The handle is what sells this garden tap: a six-petalled flower in lime green, turned by wet hands. Heights are above the ball's centre, on the stem's axis; x points downstream.

It keys onto an 8.92 mm stem with flats 6.5 mm apart, parallel to x when shut, and rests on the stem's top at 21.8. An M3 x 16 pan-head screw (5.6 mm head) goes 6.8 mm into the stem. The body's neck is 15 mm across and ends at 17.7. Two lugs stand out from it along +y and −y, 4.6 mm wide, from 13.4 to 17.6 high, reaching 12.3 mm from the axis. The handle must stop against them, shut and open, 90° apart, and it opens anticlockwise.

The wall is 37.5 mm behind the axis; leave 10 mm for fingers. Expect 5 N m against a stop, 150 N leant on the edge, sun and rain. 100,000 a year.

Pressure die casting in aluminium A380 forms petals, key and stop in one shot, and powder coat gives the colour. Every wall has draft along the stem.

Six petals with open eyes make it 49.4 mm across, which leaves 12.8 mm to the wall. The rim is 9.5 mm deep, with petal walls of 3.1 to 3.7 mm.

A skirt hangs from the hub. Below 18.7 mm it is cut away but for one tab, about a sixth of a circle, which swings from lug to lug. At 5 N m the tab takes about 541 N, some 100 MPa once bedded.

The socket has 0.16 mm of play at its mouth, and 1° of draft closes it to about 0.02 mm at the stem's top, so the handle feels tight. That leaves no room for powder coat: at 0.06 to 0.1 mm a face it would take up 0.12 to 0.2 mm and jam the handle short of the stem's top. The socket must be plugged while the handle is coated. The boss round it ends 0.2 mm above the neck and can land there under a heavy lean.

The screw's head is sunk in a well with its seat at 31 mm. The well has no drain, so it holds rain.

The part in FreeCAD (millimetres):

```python
"""Flower handle. Every wall leans in from the parting, which runs under the rounded top edge."""

from math import acos, atan2, cos, degrees, radians, sin, tan
import FreeCAD as App
import Part
from FreeCAD import Vector

LUG_W = 4.6
STEM_D = 8.92
STEM_TOP = 21.8
FLATS_AF = 6.5
PETALS, PETAL_CIRCLE, PETAL_R, EYE_R, HUB_R, NOTCH_R = 6, 15, 9.7, 6, 11.3, 2
HANDLE_TOP, RIM_H, RIM_ROUND, HUB_FOOT, TAB_FOOT = 35.5, 9.5, 0.8, 18.7, 13.7
DRAFT_OUT, DRAFT_IN = 1.5, 2
WELL_D, WELL_FLOOR = 11.5, 31
SKIRT_BORE, SKIRT_ROOF, BOSS_D, BOSS_FOOT = 16.6, 25.5, 12, 17.9
SOCKET_PLAY, SOCKET_DRAFT = 0.16, 1  # play at the mouth; the draft closes it up at the stem's top
SCREW_HOLE, SCREW_WAIST, SCREW_WAIST_Z = 3.5, 3.2, 26.5  # cored from both ends
TAB_SIDE = LUG_W / 2 + 0.05  # the ends of the handle's tab meet the lugs' sides
EYE_ROUND = 1
UP = Vector(0, 0, 1)


def turned(rows, rounds=()):
    """A solid of revolution about z from rows of (diameter, z); rounds are (row, radius)."""
    points = [Vector(d / 2, 0, z) for d, z in rows]
    solid = Part.Face(Part.makePolygon(points + points[:1])).revolve(Vector(0, 0, 0), UP, 360)
    for row, radius in rounds:
        corner = [e for e in solid.Edges if all(v.Point.distanceToPoint(points[row]) < 1e-5 for v in e.Vertexes)]
        solid = solid.makeFillet(radius, corner)
    return solid


def handle_well():
    """The recess for the screw's head, and the upper half of its hole."""
    return turned([(0, SCREW_WAIST_Z), (SCREW_WAIST, SCREW_WAIST_Z), (SCREW_HOLE, WELL_FLOOR), (WELL_D - 2 * (HANDLE_TOP - WELL_FLOOR) * tan(radians(DRAFT_IN)), WELL_FLOOR),
                   (WELL_D, HANDLE_TOP), (WELL_D + 3, HANDLE_TOP), (WELL_D + 3, HANDLE_TOP + 1), (0, HANDLE_TOP + 1)], [(3, 0.8), (4, 0.8)])


def polar(radius, angle):
    """The point at radius and angle in the xy plane."""
    return Vector(radius * cos(radians(angle)), radius * sin(radians(angle)), 0)


def drafted(arcs, z, height, draft):
    """A solid that narrows from z to z + height.

    Its outline at z is a ring of arcs (centre, radius, start, end, side); side is 1 for a bulge, -1 for a hollow.
    """
    sections = []
    for level, inset in ((z, 0), (z + height, abs(height) * tan(radians(draft)))):
        sections.append(Part.Wire([
            Part.makeCircle(radius - side * inset, centre + UP * level, UP, start, end)
            for centre, radius, start, end, side in arcs
        ]))
    return Part.makeLoft(sections, True, True)


def edges_at(shape, z):
    """The edges of shape that lie at height z."""
    return [e for e in shape.Edges if all(abs(v.Z - z) < 1e-5 for v in e.Vertexes)]


rim_foot, spread = HANDLE_TOP - RIM_H, RIM_H * tan(radians(DRAFT_IN))
skirt_d = 2 * (HUB_R - spread) - 0.2
petal_angles = [30 + i * 360 / PETALS for i in range(PETALS)]

# Each petal runs to half_petal either side of its axis, where the notch's round takes over
half_petal = 120 - degrees(acos(PETAL_CIRCLE / 2 / (PETAL_R + NOTCH_R)))
outline = []
for a in petal_angles:
    petal = polar(PETAL_CIRCLE, a)
    notch = petal + polar(PETAL_R + NOTCH_R, a + half_petal)
    outline.append((petal, PETAL_R, a - half_petal, a + half_petal, 1))
    outline.append((notch, NOTCH_R, a + 240 - half_petal, a + 180 + half_petal, -1))
handle = drafted(outline, HANDLE_TOP, -RIM_H, DRAFT_OUT)
handle = handle.makeFillet(RIM_ROUND, edges_at(handle, rim_foot))

# An eye on the x axis: a circle bitten by the hub, with its two corners rounded
eye_r, hub_r = EYE_R + spread, HUB_R - spread
corner_r = hub_r + EYE_ROUND
half_hub = degrees(acos((PETAL_CIRCLE**2 + corner_r**2 - (eye_r - EYE_ROUND) ** 2) / (2 * PETAL_CIRCLE * corner_r)))
corner = polar(corner_r, half_hub)
half_eye = degrees(atan2(corner.y, corner.x - PETAL_CIRCLE))
eye = drafted(
    [
        (Vector(PETAL_CIRCLE, 0, 0), eye_r, -half_eye, half_eye, 1),
        (corner, EYE_ROUND, half_eye, 180 + half_hub, 1),
        (Vector(0, 0, 0), hub_r, -half_hub, half_hub, -1),
        (polar(corner_r, -half_hub), EYE_ROUND, 180 - half_hub, 360 - half_eye, 1),
    ],
    rim_foot, RIM_H, DRAFT_IN,
)
for a in petal_angles:
    handle = handle.cut(eye.rotated(Vector(0, 0, 0), UP, a))
handle = handle.makeFillet(RIM_ROUND, edges_at(handle, HANDLE_TOP))

# Skirt round the neck, cut away below but for one tab that swings between the lugs
skirt_h = rim_foot - TAB_FOOT
handle = handle.fuse(Part.makeCone(skirt_d / 2 - skirt_h * tan(radians(DRAFT_OUT)), skirt_d / 2, skirt_h, Vector(0, 0, TAB_FOOT)))
tab_top_side = TAB_SIDE - (HUB_FOOT - TAB_FOOT) * tan(radians(DRAFT_OUT))
beside_tab = Part.Face(Part.makePolygon([
    Vector(-PETAL_CIRCLE, -PETAL_CIRCLE, TAB_FOOT),
    Vector(TAB_SIDE, -PETAL_CIRCLE, TAB_FOOT),
    Vector(tab_top_side, -PETAL_CIRCLE, HUB_FOOT),
    Vector(-PETAL_CIRCLE, -PETAL_CIRCLE, HUB_FOOT),
    Vector(-PETAL_CIRCLE, -PETAL_CIRCLE, TAB_FOOT),
])).extrude(Vector(0, 2 * PETAL_CIRCLE, 0))
handle = handle.cut(beside_tab).cut(beside_tab.rotated(Vector(0, 0, 0), UP, -90))

# The boss rides just over the neck and lands on it when the handle is leant on; the hub is cored out round it
handle = handle.fuse(Part.makeCylinder((BOSS_D + 1) / 2, rim_foot - BOSS_FOOT, Vector(0, 0, BOSS_FOOT)))
handle = handle.cut(turned([(0, TAB_FOOT), (SKIRT_BORE + 0.5, TAB_FOOT), (SKIRT_BORE - 0.5, SKIRT_ROOF), (BOSS_D + 0.6, SKIRT_ROOF), (BOSS_D, BOSS_FOOT), (0, BOSS_FOOT)],
                           [(2, 0.7), (3, 0.7)]))

# Flatted socket for the stem, screw hole and well
socket_h = STEM_TOP - BOSS_FOOT
socket_inset = socket_h * tan(radians(SOCKET_DRAFT))
socket_r, flat = (STEM_D + SOCKET_PLAY) / 2, (FLATS_AF + SOCKET_PLAY) / 2
flats = Part.Face(Part.makePolygon([
    Vector(-BOSS_D / 2, -flat, BOSS_FOOT),
    Vector(-BOSS_D / 2, flat, BOSS_FOOT),
    Vector(-BOSS_D / 2, flat - socket_inset, STEM_TOP),
    Vector(-BOSS_D / 2, socket_inset - flat, STEM_TOP),
    Vector(-BOSS_D / 2, -flat, BOSS_FOOT),
])).extrude(Vector(BOSS_D, 0, 0))
socket = Part.makeCone(socket_r, socket_r - socket_inset, socket_h, Vector(0, 0, BOSS_FOOT)).common(flats)
handle = (
    handle.cut(socket)
    .cut(Part.makeCone(SCREW_HOLE / 2, SCREW_WAIST / 2, SCREW_WAIST_Z - STEM_TOP, Vector(0, 0, STEM_TOP)))
    .cut(handle_well())
)

result = handle.removeSplitter()
Part.show(result)
```
